This pin is the middle joint of an artificial finger. The finger's frame has two cheeks, 11.8 mm over their outsides and each 1.4 mm thick, with reamed 2.00 mm holes in line. Between them sits the fingertip's fork, 8.6 mm wide with cheeks 1.6 mm thick, lined by one bronze bush of 2.00 mm bore. The tip rocks through about 85 degrees each time the hand closes. With a heavy bag on the fingertip, the fork loads the pin with 830 N, shared by both cheeks. Sweat and rain reach the joint. A clinic must be able to take it apart with hand tools and use the same pin again. Neighbouring fingers leave 3 mm free beyond each cheek. A joint of the same width in the thumb uses one too, so a hand has five: 2,000 a year.

Bending decides this pin. Each side carries 415 N, and from the middle of the frame's cheek to the middle of the fork's is 1.7 mm. On a 1.96 mm shank that gives about 950 MPa. Soft stainless would stay bent, so the pin is turned in 420, hardened and ground. The hard, smooth shank also suits the bronze bush, and 0.04 mm of play lets it slip in by hand.

A head 3.6 mm across and 0.7 mm thick stops it on one side. On the other, a groove 1.5 mm in diameter takes a standard E-clip, which comes off with a small screwdriver. From head to groove is 12.0 mm, so the 11.8 mm frame is never squeezed. The groove lies outside the cheek, where the pin no longer bends. Head and end stick out by less than 1.5 mm each.

CAD program (CadQuery, mm):

```python
"""Pivot pin."""

import cadquery as cq

FRAME_HALF = 5.9
PIN_D = 2
PIN_PLAY = 0.04
PIN_GRIP = 2 * FRAME_HALF + 0.2  # from a pivot pin's head to its clip
PIN_HEAD, PIN_END, CLIP_GROOVE = (3.6, 0.7), 1.25, (1.5, 0.45)  # the groove takes an E-clip DIN 6799 1.5


def clevis_pin_profile(grip, d=PIN_D):
    """A headed slip pin, grooved for its clip."""
    r, head, root = (d - PIN_PLAY) / 2, PIN_HEAD[0] / 2, CLIP_GROOVE[0] / 2
    back, land, end = -PIN_HEAD[1], grip + CLIP_GROOVE[1], grip + PIN_END
    return [(back, 0), (end, 0), (end, r - 0.2), (end - 0.2, r), (land, r), (land, root), (grip, root), (grip, r), (0, r), (0, head), (back, head)]


profile = clevis_pin_profile(PIN_GRIP)

result = cq.Workplane("XY").polyline(profile).close().revolve(360, (0, 0, 0), (1, 0, 0))
```
